Laboratories need 2,000 discs a year that present one mirror face for thin-film coating, each dropping by hand into a mount bore of 50.9 to 51.0 mm with at most 0.5 mm play and resting on a flat, cooled floor whose corner radius is up to 0.3 mm. Measured from that floor and the bore axis, a centred retaining ring with a 46 mm opening screws down from 10 mm high onto the disc and needs 1 mm of flat margin all round. The film pulls with 1,000 N per metre of width and may bow the central 40 mm by 0.15 micrometres, while 100 W absorbed near room temperature may warm the front by 5 K over the back; the disc weighs at most 45 g, is gripped by its edge, and sees high vacuum, 400 C and dilute hydrofluoric acid.

Film pull sets the thickness, and heat rules out glass. Single-crystal silicon conducts 147 W/m K, withstands the dilute acid, and needs 6.7 mm to stay within the permitted bow. At 8 mm the bow is 0.10 micrometres, the front runs 2.8 K warmer than the back, and the mass is 37.6 g.

The rim is 50.7 mm, held between 50.6 and 50.8 mm, so play stays between 0.1 and 0.4 mm. It is fully round, which keeps the ring's margin even.

Both edges have 0.4 mm chamfers at 45 degrees. They remove the square edge that would chip, and the lower one clears the floor's corner radius. The flat left on each face is 49.9 mm across, almost 2 mm beyond the ring opening on every side when the disc is centred.

Silicon is too brittle for ordinary cutters, so the disc is sawn from crystal rod, ground, lapped on both faces and etched. Only the front is then polished, because the back merely has to sit flat.

The part in build123d (millimetres):

```python
"""Wafer. One silicon crystal: polished front on top, ground and etched rim, lapped and etched back on z = 0."""

from build123d import *

NOMINAL_DIAMETER = 50.8  # 2 inch wafer diameter (SEMI M1)
DIAMETER_LIMITS = [50.6, NOMINAL_DIAMETER]  # +0/-0.2, to fit 2 inch optic mounts too
DIAMETER = sum(DIAMETER_LIMITS) / 2  # the finished rim lies in the middle of its tolerance
THICKNESS = 8  # extra thick and fully round, where a standard 2 inch wafer is 0.28 with a flat
FRONT_CHAMFER = 0.4  # at 45 degrees, keeps the edge from chipping
BACK_CHAMFER = FRONT_CHAMFER  # leads the rim into its holder

with BuildPart() as wafer:
    with BuildSketch():
        Circle(DIAMETER / 2)
    extrude(amount=THICKNESS)
    chamfer(wafer.faces().sort_by(Axis.Z)[-1].edges(), FRONT_CHAMFER)
    chamfer(wafer.faces().sort_by(Axis.Z)[0].edges(), BACK_CHAMFER)

result = wafer.part
```
